An outrunner motor must be held behind the tail of a drone, 200 a year, with 25 N of thrust, 0.5 N m of peak torque and a warm base. From the shaft's axis and the motor's seat: the motor has four M3 threads on a 19 mm circle, and the plywood deck's top lies 4.5 mm below the axis, with M3 tee nuts 35 and 49 mm ahead of the seat and 22 mm to each side, whose M3 x 8 screws bear on 9 mm washers, and a notch 30.4 mm wide that ends 28.2 mm ahead of the seat. The motor's screws clamp a 26 mm plate, 1.5 mm thick, through four knurled metal spacers, 6 mm across (6.5 over the knurl) and 3 mm long; three 3 mm phase leads must pass forward, and cooling air aft to the motor.

The seat stands upright and the deck lies flat, so the piece has to join two faces at a right angle and still leave a way for leads and air. A printed PA12 cup does this in one piece without a tool.

The cup is 30 mm across and 28 mm long with a 1.6 mm wall, and drops into the deck's notch. Its face is 3 mm thick, the length of the spacers. They are pressed hot into 5.9 mm holes with a small lead-in, so the motor sits without play and its screws squeeze metal only; warm nylon would creep under them.

Two tabs, 3.5 mm thick, carry the four deck screws, and sloping cheeks tie them to the cup's sides. Four vents of 4.6 mm pass the leads and, beside them, the air; the central bore of 8.4 mm passes none, as the motor's hub covers it.

The model, in build123d:

```python
"""Motor cup. Vented cup with two anchor tabs.

The origin lies 28 mm ahead of the motor's seat and 6 mm below the shaft's axis, halfway through the deck's thickness; +x is forward, +z up.
"""

from build123d import *

SIDES = (1, -1)  # left, right
PLY = 3
DECK_Z = PLY / 2
TEE_CLAMP = 3.5
THRUST_Z, MOTOR_X = 6, -28
MOTOR_PCD = 19
CUP_D, CUP_L, CUP_WALL, CUP_FACE, CUP_CHEEK = 30, 28, 1.6, 3, 3.8
CUP_BORE = 8.4
CUP_VENT = 4.6
VENT_OFF = 7.6
SPACER_D = 6
SPACER_HOLE, SPACER_LEAD = SPACER_D - 0.1, 0.3  # the knurled spacers are pressed in hot, and hold the motor in the cup without play
CUP_SCREWS = [(x, s * 22) for x in (7, 21) for s in SIDES]
MOTOR = Plane((MOTOR_X, 0, THRUST_Z), (0, 1, 0), (-1, 0, 0))

with BuildPart() as cup:
    with BuildSketch(Plane.XY.offset(DECK_Z)):
        with Locations(*[(CUP_SCREWS[-1][0] + 5, s * (CUP_D / 2 + 5.5)) for s in SIDES]):
            RectangleRounded(27, 14, 3, align=(Align.MAX, Align.CENTER))
        with Locations(*CUP_SCREWS):
            Circle(3.4 / 2, mode=Mode.SUBTRACT)
    extrude(amount=TEE_CLAMP)
    with BuildSketch(Plane.XZ):
        Polygon((MOTOR_X + 14, DECK_Z), (CUP_SCREWS[-1][0] + 2, DECK_Z), (CUP_SCREWS[-1][0] + 2, DECK_Z + TEE_CLAMP), (MOTOR_X + CUP_L, THRUST_Z + 9), (MOTOR_X + 14, THRUST_Z + 4), align=None)
    extrude(amount=CUP_D / 2 - CUP_WALL + CUP_CHEEK, both=True)  # cheeks that tie the tabs to the cup
    with Locations((0, 0, THRUST_Z)):
        Box(80, CUP_D - 2 * CUP_WALL, CUP_D, mode=Mode.SUBTRACT)
    with BuildSketch(MOTOR):
        Circle(CUP_D / 2)
    extrude(amount=-CUP_L)
    with BuildSketch(MOTOR.offset(-CUP_FACE)):
        Circle(CUP_D / 2 - CUP_WALL)
    extrude(amount=-CUP_L, mode=Mode.SUBTRACT)
    with BuildSketch(MOTOR):
        Circle(CUP_BORE / 2)
        with GridLocations(2 * VENT_OFF, 2 * VENT_OFF, 2, 2):
            Circle(CUP_VENT / 2)  # air and the three phase leads
    extrude(amount=-CUP_FACE, mode=Mode.SUBTRACT)
    with Locations(MOTOR.location), PolarLocations(MOTOR_PCD / 2, 4):
        CounterSinkHole(SPACER_HOLE / 2, SPACER_HOLE / 2 + SPACER_LEAD, CUP_FACE, 90)

result = cup.part
```
